We need a lid for the air cylinder of a gripper. Take the body's seat as zero height and the bore's axis as centre.

The bore below is 114.3 mm, with a 1 mm deep lead-in at its mouth, and holds 6.9 bar. The piston comes up against the lid with 6,650 N on a 46 mm boss, and must stop 4.5 mm below the seat. The seat itself is a 120 mm disc with three lobes at 60, 180 and 300°. Each lobe is 52° wide, with 3.2 mm corner radii, and runs out to the body's 146 mm outside. Six M5 threads lie at radius 66.7 mm, 20° either side of each lobe's middle. A flat adapter plate covers everything 4.5 mm above the seat and must not touch the lid. Coolant may reach the joint. Build rate: 250 a year.

Air pushes the lid off with 0.69 MPa × 10,260 mm² = 7.1 kN, or 1.2 kN on each M5 screw. Aluminium 7075-T6 carries that in a thin rim. I make the rim 4.2 mm thick, which leaves 0.3 mm under the adapter, and countersink the screws so that nothing stands proud.

A spigot of 114.22 mm centres the lid in the bore. It is 4.5 mm long, so its end face is the piston's stop, and the middle of the lid becomes 8.7 mm thick. The seal groove starts 1.2 mm below the seat, just past the lead-in. Its floor, 112 mm in diameter, leaves 1.15 mm for an O-ring of 1.5 mm cord, a squeeze of 23%.

Spigot and groove are turned in one chucking so that they run true to each other. The lobes are then milled with 0.2 mm of gap to the seat's walls, and the piece is hard anodised.

The model, in OpenSCAD:

```openscad
// Cap. Origin in the face that lies on the body's seat.

$fn = 180;

BORE_D = 114.3;  // H7 as anodised and honed
BODY_D = 146;
BODY_R = BODY_D / 2;
CHAMFER = 0.5;
OVERCUT = 10;  // how far a cut runs on into the air
JAW_ANGLES = [60, 180, 300];
BOLT_R = 66.7;
SEAT_D = 120;
LOBE_ANGLE = 26;
LAND_CORNER_R = 3.2;
CAP_SCREW_ANGLE = 20;
CAP_T = 4.2;
CAP_GAP = 0.2;
SPIGOT_L = 4.5;
SPIGOT_PLAY = 0.08;
CAP_GROOVE_D = 112;
CAP_GROOVE_W = 2;
CAP_GROOVE_Z = 1.2;
CAP_SINK_D = 12;
M5_CLEAR_D = 5.5;
eps = 0.01;

// A disc with three lobes: the cap's seat, or with a gap the cap.
module lobed_outline(gap, outer_r) {
    disc_r = SEAT_D / 2 - gap;
    apex = gap / sin(LOBE_ANGLE);
    flare = BODY_D * tan(LOBE_ANGLE);
    corner_r = LAND_CORNER_R + gap;
    intersection() {
        offset(r = -corner_r) offset(delta = corner_r)
            union() {
                circle(disc_r);
                for (angle = JAW_ANGLES)
                    rotate(angle)
                        polygon([[apex, 0], [apex + BODY_D, -flare], [apex + BODY_D, flare]]);
            }
        circle(outer_r);
    }
}

// A countersunk screw hole, down from the origin.
module countersunk_hole(r, sink_r) {
    rotate_extrude()
        polygon([
            [0, -OVERCUT], [r, -OVERCUT], [r, r - sink_r],
            [sink_r, 0], [sink_r, OVERCUT], [0, OVERCUT]
        ]);
}

spigot_r = (BORE_D - SPIGOT_PLAY) / 2;
groove_r = CAP_GROOVE_D / 2;
groove_top = -CAP_GROOVE_Z;
groove_bottom = -CAP_GROOVE_Z - CAP_GROOVE_W;

module spigot() {
    rotate_extrude()
        polygon([
            [0, -SPIGOT_L], [spigot_r - CHAMFER, -SPIGOT_L],
            [spigot_r, CHAMFER - SPIGOT_L], [spigot_r, groove_bottom],
            [groove_r, groove_bottom], [groove_r, groove_top],
            [spigot_r, groove_top], [spigot_r, eps], [0, eps]
        ]);
}

difference() {
    union() {
        linear_extrude(CAP_T) lobed_outline(CAP_GAP, BODY_R);
        spigot();
    }
    for (a = JAW_ANGLES, s = [-1, 1])
        rotate(a + s * CAP_SCREW_ANGLE)
            translate([BOLT_R, 0, CAP_T])
                countersunk_hole(M5_CLEAR_D / 2, CAP_SINK_D / 2);
}
```
